Two equal upright plates hold the flight camera in a drone's nose, one at each side. Give positions as (y, z) in mm: y to the nose, z from the floor plate's top.

- Floor plate: 3 thick, with slots at y = 62 and 77.5. Deck: underside at z = 35, 2 thick, slots at y = 64 and 77.5. All slots are 3.75 x 2.25. Both plates end in front at y = 83.5.
- No screws to floor or deck: the deck is lowered on last and traps the plates.
- Camera: 20 wide, between plates 22 apart. Its M2 side screw is at (85, 19) and passes through a soft seat, shaped to suit, that plugs into the plate.
- An M3 spacer ties the two plates at (95, 4.3).
- Flight load is about 1 N; knocks come from ahead.
- Light, for outdoor use, 600 a year.

Slots 2.25 wide call for 2 mm sheet, here 7075-T6, milled and anodised. Tabs 3.5 long fit the slots with 0.25 of play. The lower ones end flush under the floor plate; the upper ones stand 0.7 proud of the deck.

The nose reaches down and up past the front edges of floor and deck, 0.25 ahead of them. The tabs meet a knock from ahead first, and those edges take over as soon as the tabs give slightly. The nose runs on to y = 102.5, 17.5 ahead of the camera's screw.

The seat's window is a slanted parallelogram, 11.7 long and 6.6 high. It has corners, so the soft plug can't turn with the camera. Two more windows save mass.

A cutter can't leave sharp inside corners, so the tabs' roots have reliefs of 0.9 radius, which let the plate's edges sit flat on floor and deck.

The model, in CadQuery:

```python
"""Camera plate. Drawn flat: X runs toward the nose and Y upward from the ground, which lies 7.5 below the floor plate's top."""

import cadquery as cq

pad_t = 3
bottom_t = 3
deck_t = 2
camera_plate_t = 2
standoff_l = 35
belly_z = 1.5  # from the ground to the foam pad under the floor plate
bottom_z = belly_z + pad_t
arm_z = bottom_z + bottom_t
deck_z = arm_z + standoff_l
deck_top = deck_z + deck_t
sides = (1, -1)  # ahead of a tab, behind it
m3_clear = 3.2
corner_r = 0.9  # the least inside radius
tab_play = 0.25
lead_in = 0.4
nose_y = 83.5
tab_l, tab_proud = 3.5, 0.7
upper_tabs = (64, 77.5)
lower_tabs = (62, 77.5)
camera_nose = [(94, bottom_z, 1), (102.5, 14, 1), (102.5, 22.5, 1), (94, 39.5, 1), (88, deck_top, 1)]
camera_back = [(47.5, deck_z, 0.5), (47.5, 38, 1), (63, 27.5, 1), (61, 18, 1), (53.8, 13, 1), (56, arm_z, 0.5)]
camera_windows = [[(53.5, 39.5), (64.5, 32.3), (66.3, 39.5)], [(66.2, 20.5), (70.5, 39.5), (78.5, 39.5), (75.5, 26)]]
seat_window = [(80, 29.8), (91.7, 29.8), (95.7, 23.2), (84, 23.2)]
spacer_at = (95, 11.8)


def outline(corners, radius=0):
    """A plate through corners (x, y) or (x, y, radius)."""
    body = cq.Workplane("XY").polyline([corner[:2] for corner in corners]).close().extrude(camera_plate_t)
    for corner in corners:
        x, y, r = (*corner, radius)[:3]
        if r:
            body = body.edges(cq.selectors.NearestToPointSelector((x, y, camera_plate_t / 2))).fillet(r)
    return body


def holes(d, places):
    return cq.Workplane("XY").pushPoints(places).circle(d / 2).extrude(camera_plate_t)


shoulder = nose_y + tab_play
plate = outline([(shoulder, arm_z), (shoulder, bottom_z, lead_in), *camera_nose, (shoulder, deck_top, lead_in), (shoulder, deck_z), *camera_back])

upper_h = deck_t + tab_proud
plate = plate.union(
    cq.Workplane("XY")
    .pushPoints([(y, deck_z + upper_h / 2) for y in upper_tabs])
    .rect(tab_l, upper_h)
    .extrude(camera_plate_t)
    .edges("|Z and >Y")
    .fillet(lead_in)
)
plate = plate.union(
    cq.Workplane("XY")
    .pushPoints([(y, arm_z - bottom_t / 2) for y in lower_tabs])
    .rect(tab_l, bottom_t)
    .extrude(camera_plate_t)
    .edges("|Z and <Y")
    .fillet(lead_in)
)

for tabs, z in ((upper_tabs, deck_z), (lower_tabs, arm_z)):  # cutter reliefs at the roots
    roots = [y + side * (tab_l / 2 + corner_r) for y in tabs for side in sides] + [shoulder - corner_r]
    plate = plate.cut(holes(2 * corner_r, [(y, z) for y in roots]))

for window in (*camera_windows, seat_window):
    plate = plate.cut(outline(window, corner_r))
plate = plate.cut(holes(m3_clear, [spacer_at]))

result = plate
```
